A small robot's power switch needs an upright carrier between two decks, where a thumb can reach it from behind. Heights are from the lower deck's top face, sideways positions from the middle of the socket row.
- Electrical link: a six-pin angled header, 2.54 mm pitch, plugged into a socket on the lower deck. Its tails point backwards at height 12.5.
- The socket's rear face is flat up to 8.5, and the carrier may stand against it.
- Upper deck: underside at 30, top at 31.6. It has a slot 1.9 mm thick and 5.3 mm long, centred 6.3 mm to the left and 0.8 mm behind the socket's rear face.
- Slide switch: 12.7 x 6.9 mm, three pins 4.7 apart, lever travel 4 mm sideways.
- Thumb forces shouldn't bend the header's pins.
- 2 A at 7.4 V. 3,000 pieces a year.

Header and switch both want soldering, so the carrier is a piece of 1.6 mm FR4 circuit board with a routed outline, 16.6 mm wide and 24 mm high.

Six pins alone would bend when a thumb presses the switch. One corner therefore runs on upwards as a tab 4 mm wide. It goes through the upper deck's slot and ends flush with its top. The slot leaves 0.15 mm on each face of the board, so a push from behind soon reaches the deck. Along the lever's travel the tab has 0.65 mm at each end, and there the pins take the first part of the push.

The board's main edge stops 1.5 mm under the upper deck, so only the tab needs aiming. The header's holes lie 8 mm above the lower edge and the switch 5.4 mm above them. Corners are rounded to 1 mm.

The model, in build123d:

```python
"""Switch board, drawn lying flat.

The origin is the middle of its lower edge, 4.5 mm above the lower deck's top face and in line with the middle of the socket row.
Seen from behind, x points to the right and y up; the face toward the socket is on z = 0, and the switch sits on the other.
LOWER_TOP, UPPER_Z, UPPER_TOP and SWITCH_BOARD_Z are heights above the floor, which lies 16 mm under the lower deck's top face.
"""

from build123d import *

WHEEL_D = 42
AXLE_Z = WHEEL_D / 2
MOTOR_H = 10
BOARD = 1.6
ROUTER_R = 1
STANDOFF_L = 30
LOWER_TOP = AXLE_Z - MOTOR_H / 2
UPPER_Z = LOWER_TOP + STANDOFF_L
UPPER_TOP = UPPER_Z + BOARD
PITCH = 2.54
BAR = 2.5
SOCKET_H = 8.5
ANGLE_RISE = 1.5  # of an angled header's pins, above its bar
SWITCH_BOARD_W, SWITCH_BOARD_H, SWITCH_BOARD_Z = 16.6, 24, 20.5
SWITCH_TAB_W = 4  # a tab in the upper deck takes the thumb's force off the board's pins
SWITCH_AT = (1.6, 13.4)


def row(ways, pitch=PITCH, hole=1.0):
    """Pins along y, pin 1 at +y: x, y and the hole in the board."""
    return [(0, ((ways - 1) / 2 - k) * pitch, hole) for k in range(ways)]


def on_top(x, y, turn=0):
    return Location((x, y, BOARD), (0, 0, turn))


def under(x, y, turn=0):
    return Location((x, y, 0), (180, 0, turn))


SWITCH_PINS = [(k * 4.7, 0, 1.6) for k in (-1, 0, 1)]
SWITCH_PARTS = {
    "J1": (row(6), under(0, LOWER_TOP + SOCKET_H + BAR + ANGLE_RISE - SWITCH_BOARD_Z, 90)),
    "SW1": (SWITCH_PINS, on_top(*SWITCH_AT)),
}


def pin_holes(parts):
    """Every hole that the leaded parts of a board need: x, y, diameter."""
    return [((p := (seat * Pos(x, y)).position).X, p.Y, d) for pins, seat in parts.values() for x, y, d in pins]


def hole_sketch(holes):
    with BuildSketch() as sketch:
        for d in sorted({d for _, _, d in holes}):
            with Locations(*[(x, y) for x, y, size in holes if size == d]):
                Circle(d / 2)
    return sketch.sketch


with BuildPart() as board:
    with BuildSketch() as outline:
        Rectangle(SWITCH_BOARD_W, SWITCH_BOARD_H, align=(Align.CENTER, Align.MIN))
        with Locations((-SWITCH_BOARD_W / 2, 0)):
            Rectangle(SWITCH_TAB_W, UPPER_TOP - SWITCH_BOARD_Z, align=(Align.MIN, Align.MIN))
        fillet(outline.vertices(), ROUTER_R)
    extrude(amount=BOARD)
    extrude(hole_sketch(pin_holes(SWITCH_PARTS)), BOARD, mode=Mode.SUBTRACT)

result = board.part
```
